The tether of a pipe crawler hangs on its strength fibres, which are potted in a small cone anchor. This part holds that anchor and passes the pull on to the plug's core.

Take the core's step as zero, positive along the tether. The core has an M22 × 1 male thread from 2.5 to 14.5, and the part stops on the step, which is 23 mm across. Just ahead of the step a loose coupling nut has a collar with a 23.2 mm hole, and the part must keep the nut from sliding off backward. The anchor is 17.8 mm across and 16 long, with 0.5 mm chamfers on its outer edges, and needs at least 4 mm of space behind the core for the cores. The tether leaves in a 12 mm sleeve.

The pull is 780 N. The plug is dragged through sewers and over edges, and is opened for repair with spanners. Stay within 40 mm diameter and 100 mm length. 240 a year.

It is a threaded tube with a step inside, so it is turned. Stainless 303 stands the sewage and the dragging.

The front is 34 mm across, well over the nut's 23.2 mm hole, so the nut can't pass. Behind the thread an 18 mm bore takes the anchor and ends in a step at 36.5 mm. With the anchor on the step, 6 mm stays free behind the core.

The step continues as a 12.2 mm bore for the sleeve. Within its chamfer the anchor presses on a ring of about 105 mm², so 780 N makes 7.4 MPa. Ahead of the step the thinnest loaded wall, 34 mm outside and 22.4 inside, sees 1.5 MPa.

Outside, the body tapers from 34 to 20 mm so that it doesn't catch on edges. The 12.2 mm bore steadies the sleeve for 48 mm behind the step and then opens in a 2 mm radius, because a sharp edge can cut the sleeve where the loaded tether bends. The chamfer outside it is 1.5 mm, which leaves 2.4 mm for the radius; a 3 mm chamfer would leave only 0.9 mm. Two flats on the slim tail, 17 mm apart and 16 mm long, take a spanner and leave 2.4 mm of wall. The whole part is 86.5 mm long.

The part in FreeCAD (millimetres):

```python
"""Plug shell. Its z runs along the tether, and the core's step lies at z = 25.5."""

import math

import FreeCAD as App
import Part
from FreeCAD import Vector

SIDES = (1, -1)
PLUG_D = 35
PLUG_L = 112


def make_plug_shell():
    r = PLUG_D / 2 - 0.5
    chamfer = 0.8
    end_chamfer = 1.5
    mouth_r = 2

    # (radius, z) corners
    corners = [
        (6.1, PLUG_L - mouth_r), (6.1, 62), (9, 62), (9, 44), (11.2, 44), (11.2, 40), (11, 40),
        (11, 25.5), (r - chamfer, 25.5), (r, 25.5 + chamfer), (r, 72), (10, 83),
        (10, PLUG_L - end_chamfer), (10 - end_chamfer, PLUG_L), (6.1 + mouth_r, PLUG_L),
    ]
    points = [Vector(u, 0, z) for u, z in corners]

    # the bore's mouth is rounded, so that it can't cut the sleeve
    k = mouth_r * (1 - math.sqrt(0.5))
    mouth = Part.Arc(points[-1], Vector(6.1 + k, 0, PLUG_L - k), points[0]).toShape()

    profile = Part.Wire(Part.makePolygon(points).Edges + [mouth])
    shell = Part.Face(profile).revolve(Vector(0, 0, 0), Vector(0, 0, 1), 360)

    for s in SIDES:
        x = min(s * 8.5, s * 11)
        shell = shell.cut(Part.makeBox(2.5, 20, 16, Vector(x, -10, 87)))  # for a spanner
    return shell


result = make_plug_shell()
Part.show(result)
```
